A latch hood on an outdoor fuse swings through 14° about this pin. The hood is 37 mm wide outside with 3 mm walls; between them stand two fixed lugs, 30 mm across their outer faces and 3.5 mm thick, and a return spring of 6.4 mm bore sits on the pin between the lugs. Holes will be drilled to suit. A hard shove on the hood loads the pin with 340 N, shared by both sides. It must stay free in rain and salt for 25 years, can never come loose, and is fitted from one side at the bench, 20,000 times a year.

Peening a plain pin would squeeze the hood's walls onto the lugs and jam it. So this is a shouldered rivet: a 5 mm body runs from the head to the inside of the far wall, and a 4 mm tail passes through that wall. The peened end draws the wall against the shoulder, and the hood keeps its width.

Phosphor bronze neither rusts nor seizes in brass, and it heads cold from wire, head and shoulder together. The head is 8 mm across.

Each side carries 170 N. Over the 3.75 mm from mid-wall to mid-lug that bends the body with 640 N·mm, about 52 MPa. The 5 mm body also leaves the spring's coil 1.4 mm of play.

The part in FreeCAD (millimetres):

```python
"""Hood pin."""

import math

import FreeCAD as App
import Part
from FreeCAD import Vector

HOOD_W = 37
HOOD_WALL = 3
HOOD_PIN = (5, 4, 8)
PIN_DOME = 2


def pin_profile(pin, grip, wall):
    """A shouldered rivet, from the rim of its head to the far face."""
    return [(pin[2] / 2, 0), (pin[0] / 2, 0), (pin[0] / 2, wall - grip), (pin[1] / 2, wall - grip), (pin[1] / 2, -grip)]


def dome_arc(rim, z, height):
    """Half the section of a dome, from its apex on the axis to its rim at z."""
    radius = (rim**2 + height**2) / (2 * height)
    half = math.asin(rim / radius) / 2
    apex = Vector(0, 0, z + height)
    middle = apex + Vector(radius * math.sin(half), 0, -radius * (1 - math.cos(half)))
    return Part.Arc(apex, middle, Vector(rim, 0, z)).toShape()


pin = HOOD_PIN
grip = HOOD_W
wall = HOOD_WALL

peened = 0.75 * pin[1]
points = pin_profile(pin, grip, wall) + [(peened, -grip)]
outline = Part.makePolygon([Vector(x, 0, z) for x, z in points])
tail = dome_arc(peened, -grip, -PIN_DOME)
axis = Part.makeLine(Vector(0, 0, -grip - PIN_DOME), Vector(0, 0, PIN_DOME))
head = dome_arc(pin[2] / 2, 0, PIN_DOME)
profile = Part.Face(Part.Wire(outline.Edges + [tail, axis, head]))

result = profile.revolve(Vector(0, 0, 0), Vector(0, 0, 1), 360)
Part.show(result)
```
